The floating outer body of an 8.1 kg robotic mower, which drives at 22 m/min. Origin on the ground under the rear axle; y forward, z up.

- Sockets, 18 mm, ball centres: (±45, 302, 176), (±78, -69, 221).
- Sensor magnets, 6 x 3 mm, undersides: (0, 322, 145.5), (0, -69, 190.5). Chassis fences stand 17 mm aft and sideways of the first and 14.5 mm ahead of it, and 14.5 mm sideways of the second; the shell must land there.
- Drive wheels: 205 mm, axis z 102.5, out to x ±184. Nose wheels sweep 76 mm round (±113, 311), up to z 94.
- Top cover: outer crown z 240 over the axle, 224 at y 200, 165 at y 385. Its tabs, 12 x 2.2 mm: (±138, 305), (±141, 240), (±140, 185), (±141, 135), (±137, -5).
- Tail panel screws, z 190: (0, -104), (±80, -104), (±120, -79).
- Console, 130 mm wide, y -27 to 251, passes through.
- Bezel round the console, 267 mm wide, y -78 to 302: its flange lies on the deck, the outer 5 mm under the top cover, and from 19 mm inside its edge it slopes down through the deck's opening.
- Nose funnel: 116 x 52 mm, z 110.

Sun, frost. 20,000 a year.

Most knocks land here, 0.55 J at full speed (8.1 kg at 0.37 m/s), also in the cold. UV-stabilised impact PP bends and recovers. At this volume one injection moulding with 3 mm walls replaces a built-up body.

Ahead of the drive wheels the skirt flares out beyond them, so there the shell is touched first. Its edge is 42 mm above the ground, and 49 mm across the nose. Ribs behind nose and sides stiffen it; the corner ribs taper to pass the nose wheels.

Deep bosses hang from the deck. Four have a 17.8 mm bore, which grips the rubber sockets. Two hold the magnets, and their fins, which reach 12 mm out from the magnet's axis, meet the fences after 5 mm of float aft and sideways at the nose, and after about 2.5 mm forward there and sideways at the tail.

The deck lies 5 mm under the cover's crown. Its ten slots widen upward at 4°, so that cavity and core can shut there, and each leaves a lip for a tab.

The lips of the wheel arches are thinned inside, to clear the tread's lugs over the whole float.

CAD program (build123d, mm):

```python
"""Shell."""

import functools
import math
from bisect import bisect
from build123d import *

TREAD_X = 177.5  # outer face of a drive wheel
ROOF = [(-112, 228, 3600, 104, 142, 22), (-88, 236, 3400, 112, 148, 23), (-60, 239, 3200, 120, 153, 24),
        (-10, 240, 3200, 128, 159, 25), (45, 239, 3200, 131, 163, 26), (120, 233, 3000, 132, 165, 28),
        (200, 224, 2500, 131, 167, 31), (260, 211, 1950, 128, 170, 34), (295, 201, 1600, 124, 171, 37),
        (345, 183, 1200, 116, 169, 36), (385, 165, 1000, 108, 165, 33), (421, 146, 920, 100, 160, 30)]
FLANK_LEAN = 5
COVER_WALL = 3
DECK_BELOW = 5  # the shell's deck under the roof line
SHELL_WALL = 3
TABS = [(138, 305), (141, 240), (140, 185), (141, 135), (137, -5)]
TAB_W = 12
TAB_T = 2.2
TAB_DROP = 18
BARB = 0.8
SHELL_ROWS = [(0, 415, 0, 398, 0, 392, 131, 144), (40, 415, 38, 398, 37, 392, 131, 144), (85, 408, 81, 391, 79, 385, 130, 142),
              (125, 398, 118, 380, 114, 373, 127, 137), (160, 383, 147, 364, 140, 357, 123, 131), (186, 358, 163, 344, 153, 338, 115, 121),
              (199, 325, 171, 319, 159, 316, 105, 111), (203, 297, 173, 296, 161, 295, 99, 104), (203, 284, 173, 284, 161, 284, 98, 103),
              (203, 280, 173, 280, 161, 280, 98, 103), (203, 272, 172, 272, 160, 272), (202, 262, 172, 262, 160, 262),
              (200, 235, 171, 235, 160, 235), (194, 180, 167, 180, 158, 180), (186, 130, 162, 130, 155, 130), (182, 80, 159, 80, 152, 80),
              (178, 10, 154, 10, 147, 10), (170, -50, 146, -45, 139, -43), (150, -88, 131, -72, 126, -67), (112, -112, 104, -89, 101, -82),
              (55, -118, 55, -94, 55, -87), (0, -118, 0, -94, 0, -87)]
SKIRT_Z, SKIRT_TOP, LEDGE_Z, BAND_Z = 42, 74, 94, 191
FENDER_PLAN = [(0, 170), (90, 170), (189, 170), (189, 140), (188, 70), (187, 0), (185, -48), (169, -81), (142, -102), (110, -114), (55, -120), (0, -120)]
FENDER_CREST = [(-140, 215), (-90, 222), (-30, 223), (12, 223), (42, 216), (72, 199), (97, 171), (111, 134), (116, 90), (121, 42), (124, 15)]
FENDER_LEAN, FENDER_SWEEP, FENDER_R = 3.3, 15, 5
ARCH = [(-66, BAND_Z), (-52, 192), (-30, 200), (3, 203), (36, 197), (66, 179), (88, 150), (97, 118), (99, 85), (102, 48)]
CHIN = [(360, SKIRT_Z), (370, 49)]  # the skirt steps up across the nose
MOUTH = [(414, 116, 52), (386, 88, 29)]  # the opening in the nose: y, width, height
MOUTH_Z = 110
NOSE_RIBS = [(0, 403), (40, 402), (-40, 402), (72, 398), (-72, 398), (106, 392), (-106, 392)]
CORNER_RIB, DECK_RIBS, DECK_RIB_H = (139, 378, 388), [(80, 340), (124, 340)], 5  # the first tapers (x, y above, y below) to pass the caster
SIDE_RIBS = [(181, 262), (172, 195), (166, 150)]
WING_SCREW = (120, -79, 220)  # holds a wing of the rear wall, so that a knock on its bumper moves the shell: x, y, root of the boss
TAIL_SCREWS = [*((x, -104, 218) for x in (0, 80, -80)), WING_SCREW, (-WING_SCREW[0], *WING_SCREW[1:])]
GATE_PAD = (12, -66, 234)
BUMP_MAGNETS = [(0, 322, 145.5), (0, -69, 190.5)]  # nose and tail
BUMP_FIN = 12
BEZEL = [(0, 297, 0, 267), (40, 297, 28, 267), (85, 288, 56, 262), (119, 260, 77, 243), (127, 205, 84, 200), (129, 130, 87, 130),
         (128, 40, 85, 45), (123, -30, 82, -12), (95, -66, 66, -42), (45, -73, 36, -48), (0, -73, 0, -48)]
BEZEL_FLAT = 14
JOINT_Z = 140
DECK_Z = 188
POSTS = [(side * x, y, z) for x, y, z in ((45, 302, JOINT_Z + 6), (78, -69, DECK_Z + 3)) for side in (1, -1)]
POST_H = 30
SOCKET_D = 18
SHUT_OFF = 4  # lean of an edge along which cavity and core shut on each other
PILOT = 3.2
BOSS = 8.5


def tan(degrees):
    return math.tan(math.radians(degrees))


def polar(radius, degrees):
    return radius * math.cos(math.radians(degrees)), radius * math.sin(math.radians(degrees))


def curve(points):
    """A fair curve that the points steer, from the first to the last."""
    spans = len(points) - 3
    return Edge.make_bspline(points, [0, 0, 0, *range(spans + 1), spans, spans, spans], 3)


def ring(half):
    """A closed curve from its right half, which starts and ends on the centre line."""
    return Wire([curve(half), curve([Vector(-p.X, p.Y, p.Z) for p in reversed(half)])])


def heading(points, i):
    """The way that a half outline runs at its point i."""
    if i in (0, len(points) - 1):
        return Vector(1 if i == 0 else -1, 0, 0)
    return ((points[i] - points[i - 1]).normalized() + (points[i + 1] - points[i]).normalized()).normalized()


def level(half, z, inset=0.0):
    """A half outline (x, y), moved inward and laid at a height, or so that its curve lies on a surface z(x, y)."""
    flat = [Vector(p[0], p[1]) for p in half]
    moved = [p + heading(flat, i).cross(Vector(0, 0, inset)) for i, p in enumerate(flat)]
    points = [Vector(p.X, p.Y, z(p.X, p.Y) if callable(z) else z) for p in moved]
    if callable(z):
        passes = [points[0], *((a + p * 4 + b) / 6 for a, p, b in zip(points, points[1:], points[2:])), points[-1]]
        points = [p + Vector(0, 0, z(q.X, q.Y) - q.Z) for p, q in zip(points, passes)]
    return points


def within(rings, wall):
    """The rings of a skin that lies a wall further in. Its open ends run 1 past the first's."""
    out = []
    for k, row in enumerate(rings):
        moved = []
        for i, p in enumerate(row):
            ups = [b[i] - a[i] for a, b in zip(rings[max(k - 1, 0):k + 1], rings[max(k, 1):k + 2])]
            first, last = (heading(row, i).cross(up).normalized() for up in (ups[0], ups[-1]))
            q = p + (first + last) * (wall / (1 + first.dot(last)))
            if k in (0, len(rings) - 1):
                q += ups[0] * ((p.Z + (1 if k else -1) - q.Z) / ups[0].Z)
            moved.append(q)
        out.append(moved)
    return out


def bands(rings, blends):
    """Faces from ring to ring; each inner ring is a crease, blended over so many mm to both sides."""
    faces, last = [], rings[0]
    for before, row, after, blend in zip(rings, rings[1:], rings[2:], blends):
        backs = [min(blend, 0.45 * (a - p).length, 0.45 * (b - p).length) for a, p, b in zip(before, row, after)]
        start, end = ([p + (q - p).normalized() * s for p, q, s in zip(row, other, backs)] for other in (before, after))
        middle = [(a + b + p * 2) / 4 for a, p, b in zip(start, row, end)]
        faces += Shell.make_loft([ring(last), ring(start)], ruled=True).faces()
        if blend:
            faces += Shell.make_loft([ring(start), ring(middle), ring(end)]).faces()
        last = end
    return faces + Shell.make_loft([ring(last), ring(rings[-1])], ruled=True).faces()


def sewn(faces):
    solid = Solid(Shell(faces))
    return solid.fix() if solid.volume < 0 else solid


def skin(rings, blends=(), wall=0.0):
    """A solid through rings, from the bottom up; with wall, the room inside it."""
    rings = within(rings, wall) if wall else rings
    return sewn([Face(ring(rings[0])), *bands(rings, blends), Face(ring(rings[-1]))])


def drafted(half, z0, z1, lean=1.0, inset=0.0):
    """An outline raised from z0 to z1, its sides leaning in."""
    return skin([level(half, z0, inset), level(half, z1, inset + (z1 - z0) * tan(lean))])


def below(*runs, shift=0.0):
    """All that lies under a line seen from the side. Each run (y, z) of four points or more is a curve, else straight."""
    runs = [[Vector(-400, y, z + shift) for y, z in run] for run in runs]
    runs.append([Vector(-400, runs[-1][-1].Y, -100), Vector(-400, runs[0][0].Y, -100)])
    edges = []
    for run, following in zip(runs, runs[1:] + runs[:1]):
        edges += [curve(run)] if len(run) > 3 else [Edge.make_line(a, b) for a, b in zip(run, run[1:])]
        edges.append(Edge.make_line(run[-1], following[0]))
    return Solid.extrude(Face(Wire(edges)), (800, 0, 0))


def between(rows, at):
    """The row of a table at a value of its first column, on smooth curves through the rows."""
    k = min(max(bisect([r[0] for r in rows], at) - 1, 0), len(rows) - 2)
    step = rows[k + 1][0] - rows[k][0]
    t = (at - rows[k][0]) / step

    def slope(i, c):
        j = min(max(i, 1), len(rows) - 2)
        a, b, d = rows[j - 1:j + 2]
        left, right = (b[c] - a[c]) / (b[0] - a[0]), (d[c] - b[c]) / (d[0] - b[0])
        return left + (right - left) * (2 * rows[i][0] - a[0] - b[0]) / (d[0] - a[0])

    return [(1 + 2 * t) * (1 - t) ** 2 * rows[k][c] + t * t * (3 - 2 * t) * rows[k + 1][c]
            + step * t * (1 - t) * ((1 - t) * slope(k, c) - t * slope(k + 1, c)) for c in range(1, len(rows[0]))]


def roof_z(x, y, under=0.0):
    """Height of the crown, or of a surface that lies a thickness under it."""
    height = lambda at: between(ROOF, at)[0] - x * x / between(ROOF, at)[1]
    return height(y) - under * math.hypot(1, height(y + 0.5) - height(y - 0.5), 2 * x / between(ROOF, y)[1])


@functools.cache
def roof(under=0.0, eaves=False):
    """The body under the roof line: crown, shoulders and flanks, or eaves that run straight out from the shoulders."""
    sections, count = [], 24
    for i in range(count):
        y = ROOF[0][0] + (ROOF[-1][0] - ROOF[0][0]) * i / (count - 1)
        _, _, start, corner, drop = between(ROOF, y)
        start, corner = start - under / 4, corner - under
        top, edge = roof_z(0, y, under), roof_z(start, y, under)
        knee = edge - 2 * (top - edge) * (corner - start) / start
        drop -= under * 0.8
        points = [(start, edge), (corner, knee), (corner + drop * tan(FLANK_LEAN), knee - drop)]
        points += [(260, knee - drop), (260, 10)] if eaves else [(corner + (knee - 10) * tan(FLANK_LEAN), 10)]
        right, left = ([Vector(side * x, y, z) for x, z in points] for side in (1, -1))
        straight = right[2:] + left[:1:-1]
        sections.append(Wire([Edge.make_bezier(left[0], Vector(0, y, 2 * top - edge), right[0]), Edge.make_bezier(*right[:3]),
                              *(Edge.make_line(a, b) for a, b in zip(straight, straight[1:])), Edge.make_bezier(*left[2::-1])]))
    return Solid.make_loft(sections)


def rounded(corners, z, radius):
    """A closed outline through corners (x, y) at a height, each corner rounded."""
    corners, arcs = [Vector(p[0], p[1], z) for p in corners], []
    for a, p, b in zip(corners[-1:] + corners, corners, corners[1:] + corners[:1]):
        u, v = (a - p).normalized(), (b - p).normalized()
        half = math.radians(u.get_angle(v)) / 2
        back = radius / math.tan(half)
        arcs.append((p + u * back, p + (u + v).normalized() * (radius / math.sin(half) - radius), p + v * back))
    return Wire([e for arc, following in zip(arcs, arcs[1:] + arcs[:1]) for e in (Edge.make_three_point_arc(*arc), Edge.make_line(arc[2], following[0]))])


def outline(half, z, inset=0.0, radius=10.0):
    """A symmetric outline from the corners of its right half, front to rear, moved inward."""
    corners = [Vector(x, y) for x, y in half] + [Vector(-x, y) for x, y in reversed(half)]
    moved = []
    for a, p, b in zip(corners[-1:] + corners, corners, corners[1:] + corners[:1]):
        u, v = (way.normalized().cross(Vector(0, 0, 1)) for way in (p - a, b - p))
        moved.append(tuple(p + (u + v) * (inset / (1 + u.dot(v)))))
    return rounded(moved, z, max(radius - inset, 0.5))


def hull(*outlines):
    """A solid with straight sides from outline to outline."""
    return Solid.make_loft(outlines, ruled=True)


def raised(half, z0, z1, inset=0.0, lean=1.0, radius=10.0):
    """An outline drawn from z0 to z1, up or down, narrowing by its draft."""
    return hull(outline(half, z0, inset, radius), outline(half, z1, inset + abs(z1 - z0) * tan(lean), radius))


def slab(width, length, z0, z1, at=(0, 0), radius=1.0, lean=1.0):
    """A block with round corners drawn from z0 to z1, narrowing by its draft."""
    return raised([(width / 2, length / 2), (width / 2, -length / 2)], z0, z1, 0, lean, radius).moved(Pos(at[0], at[1]))


def post(at, z0, z1, d, lean=0.6):
    """A boss or a core pin, d across at z0 and narrowing toward z1."""
    plane, height = Plane((at[0], at[1], z0), z_dir=(0, 0, z1 - z0)), abs(z1 - z0)
    return Solid.make_cone(d / 2, d / 2 - height * tan(lean), height, plane) if lean else Solid.make_cylinder(d / 2, height, plane)


def rib(a, b, z0, z1, thick=2.0, lean=0.6):
    """A rib from a to b, so thick at its root z0."""
    a, b = Vector(a[0], a[1]), Vector(b[0], b[1])
    along = (b - a).normalized()
    across = along.cross(Vector(0, 0, 1))
    levels = ((z0, 0), (z1, abs(z1 - z0) * tan(lean)))
    return hull(*(Wire.make_polygon([end + along * way * less + across * side * (thick / 2 - less) + Vector(0, 0, z)
                                     for end, way, side in ((a, 1, 1), (b, -1, 1), (b, -1, -1), (a, 1, -1))]) for z, less in levels))


def turned(*profile):
    """A round body from its half section (r, z)."""
    return Solid.revolve(Face(Wire.make_polygon([(r, 0, z) for r, z in profile])), 360, Axis.Z)


def mirrored(shapes):
    return [*shapes, *(s.mirror(Plane.YZ) for s in shapes)]


@functools.cache
def shell_body(wall=0.0):
    """Skirt, side ledges, nose bumper and flanks, closed by the deck."""
    stations = []
    for sx, sy, fx, fy, tx, ty, *nose in SHELL_ROWS:
        edge, foot = Vector(sx, sy), Vector(fx, fy)
        deep, way = (foot - edge).length, (foot - edge).normalized()
        steps = [(-1.4, SKIRT_Z - 10), (4.5, SKIRT_TOP)]
        if nose:
            steps += [(2.5 + deep / 4, SKIRT_TOP + 5), (7 + deep / 5, nose[0]), (deep, nose[1])]
        else:
            steps += [(deep * 0.7, LEDGE_Z - 2), (deep - 1, LEDGE_Z + 1), (deep, LEDGE_Z + 12)]
        stations.append([edge + way * d + Vector(0, 0, z) for d, z in steps] + [Vector(tx, ty, 250)])
    return skin([list(row) for row in zip(*stations)], (11, 5, 5, 3), wall) & roof(DECK_BELOW + wall, eaves=True)


@functools.cache
def fender_body(wall=0.0):
    """Both wheel arches and the band that joins them round the tail."""
    sides = drafted(FENDER_PLAN, 25 - wall, 235, FENDER_LEAN, wall - (BAND_Z - 25 + wall) * tan(FENDER_LEAN))
    crest = [Vector(0, y, z) for y, z in FENDER_CREST]
    normals = [Vector(1, 0, 0).cross(crest[min(i + 1, len(crest) - 1)] - crest[max(i - 1, 0)]).normalized() for i in range(len(crest))]
    sections = []
    for x, sweep in ((-210, -0.45), (-160, 0.8), (0, 2.2), (160, 0.8), (210, -0.45)):
        line = [p + n * (FENDER_SWEEP * sweep * max(n.Y, 0) ** 1.5 - wall) + Vector(x, 0, 0) for p, n in zip(crest, normals)]
        corners = [line[-1], Vector(x, line[-1].Y, 0), Vector(x, line[0].Y, 0), line[0]]
        sections.append(Wire([curve(line), *(Edge.make_line(a, b) for a, b in zip(corners, corners[1:]))]))
    body = (sides & Solid.make_loft(sections)).solid()
    return body if wall else body.fillet(FENDER_R, [e for e in body.edges() if e.center().Z > 60 and abs(e.center().X) > 1])


def shell_rim(shift=0.0):
    """What lies under the shell's edge: band, wheel arches, skirt and chin."""
    toe = ARCH[-1][0]
    return below([(-400, BAND_Z)], ARCH, [(toe + 0.4, SKIRT_Z + 4), (toe + 0.6, SKIRT_Z + 1), (toe + 3, SKIRT_Z), (toe + 6, SKIRT_Z)],
                 [*CHIN, (700, CHIN[1][1])], shift=shift)


def mouth(inset=0.0, past=0.0):
    """The flared opening in the nose, pointing along y."""
    (y0, w0, h0), (y1, w1, h1) = MOUTH
    sections = [outline([(w / 2, h / 2), (w / 2 - h / 10, -h / 2)], -y + back, inset, h / 3) for y, w, h, back in ((y0, w0, h0, 0), (y1, w1, h1, past))]
    return hull(*sections).moved(Pos(0, 0, MOUTH_Z) * Rot(90, 0, 0))


def catch_z(x, y):
    return roof_z(x, y) - TAB_DROP


def tab_slots():
    """The top cover's tabs go down these; each leaves a sloped lip at the foot of its catch, and widens upward on its other three sides."""
    def ring(rise, inner):
        lean = (rise - 1) * tan(SHUT_OFF)
        outer, end = TAB_T + 1 + lean, TAB_W / 2 + 0.4 + lean
        return Wire.make_polygon([(inner, -end, rise), (outer, -end, rise), (outer, end, rise), (inner, end, rise)])

    slot = hull(ring(1, BARB + 0.2), ring(2.4, -0.2), ring(30, -0.5))
    return mirrored([slot.moved(Pos(x - TAB_T / 2, y, catch_z(x, y))) for x, y in TABS])


def socket_wells():
    """Each rubber socket's top lip spreads on the floor of one of these"""
    return [post(p, p[2] + POST_H + 2, 250, SOCKET_D + 3, -0.6) for p in POSTS]


def magnet_pocket():
    """Half section (r, z) from the mouth inward: a 6 x 3 magnet is pressed past a bead, and stands on z = 0."""
    return [(3.3, -0.7), (2.85, -0.35), (2.85, -0.1), (2.95, 0), (2.95, 3), (2.65, 3)]


def bump_boss(at, angles):
    """It holds a magnet over a bump sensor, and its fins end the shell's float"""
    fins = [rib(polar(BUMP_FIN + 0.3, a), polar(-BUMP_FIN - 0.3, a), 46, 4, 3, 0.55) for a in angles]
    return (post((0, 0), 46, -0.7, 10) + fins - turned((0, -0.7), *magnet_pocket(), (2.15, 50), (0, 50))).moved(Pos(at))


def flange_z(y):
    """The top of the rear wall's flange under a screw; its draft lifts it toward the front."""
    return BAND_Z - 1.5 + (y - TAIL_SCREWS[0][1]) * tan(0.6)


def wing_ribs():
    """They tie the wing screws' bosses to the band"""
    x, y, root = WING_SCREW
    return mirrored([(rib((x + BOSS / 3, y), (TREAD_X, y), root - 0.5, BAND_Z + 2, 1.8, 0.5) & fender_body(SHELL_WALL / 2)).solid()])


with BuildPart() as shell:
    add(shell_body() + fender_body())
    add([shell_body(SHELL_WALL), fender_body(SHELL_WALL)], mode=Mode.SUBTRACT)
    ribs = [rib((x, y), (x, y + 20), MOUTH_Z - 10 if abs(x) < 50 else 134, CHIN[1][1] + 4, 2.8) for x, y in NOSE_RIBS]
    ribs += mirrored([rib((x, y), (x + 30, y), 108, SKIRT_Z + 14, 2.6) for x, y in SIDE_RIBS])
    x, above, under = CORNER_RIB
    ribs += mirrored([rib((x, above), (x, above + 25), 128, CHIN[1][1] + 4, 3) - below([(above - 1, MOUTH_Z + 2), (under + 0.5, CHIN[1][1] + 2)])])
    ribs += mirrored([rib((x, y), (x, y + 55), 185, 125, 3) - roof(DECK_BELOW + SHELL_WALL + DECK_RIB_H, eaves=True) for x, y in DECK_RIBS])
    add((Compound(ribs) & shell_body(SHELL_WALL / 2)).solids())
    add([shell_rim(), drafted(BEZEL, 170, 250, 0, BEZEL_FLAT - 3), mouth()], mode=Mode.SUBTRACT)
    # The arches' lips are thinned inside where they pass the lugs, so that they clear them over the whole float
    add(fender_body(1.8) & shell_rim(3.5) & Compound(mirrored([slab(30, 46, BAND_Z - 5, 215, (TREAD_X, -41), lean=3)])), mode=Mode.SUBTRACT)
    catches = mirrored([rib((x - 1.9, y - TAB_W / 2 - 2.5), (x - 1.9, y + TAB_W / 2 + 2.5), catch_z(x, y) + 26, catch_z(x, y), 3.5) for x, y in TABS])
    rests = mirrored([rib((x - 5, y - TAB_W / 2), (x - 5, y + TAB_W / 2), catch_z(x, y), catch_z(x, y) + 26, 2.4) for x, y in TABS])
    bosses = [post(p, p[2] + POST_H + 20, p[2] + POST_H - 5, SOCKET_D + 7) - post(p, p[2] + POST_H - 5, p[2] + POST_H + 21, SOCKET_D - 0.2) for p in POSTS]
    bosses += [bump_boss(BUMP_MAGNETS[0], (0, 90)), bump_boss(BUMP_MAGNETS[1], (0,))]
    deck = roof(DECK_BELOW + SHELL_WALL / 2)
    add([*(Compound(catches + bosses) & deck).solids(), *((Compound(rests) & roof(COVER_WALL + 0.05)) - deck).solids(), post(GATE_PAD, GATE_PAD[2] - 2, GATE_PAD[2], 6.5),
         *(post(p, p[2], flange_z(p[1]), BOSS) - post(p, flange_z(p[1]), p[2] - 2, PILOT + 0.1, 0.5) for p in TAIL_SCREWS)])
    add(wing_ribs())
    add(tab_slots() + socket_wells(), mode=Mode.SUBTRACT)

result = shell.part
```
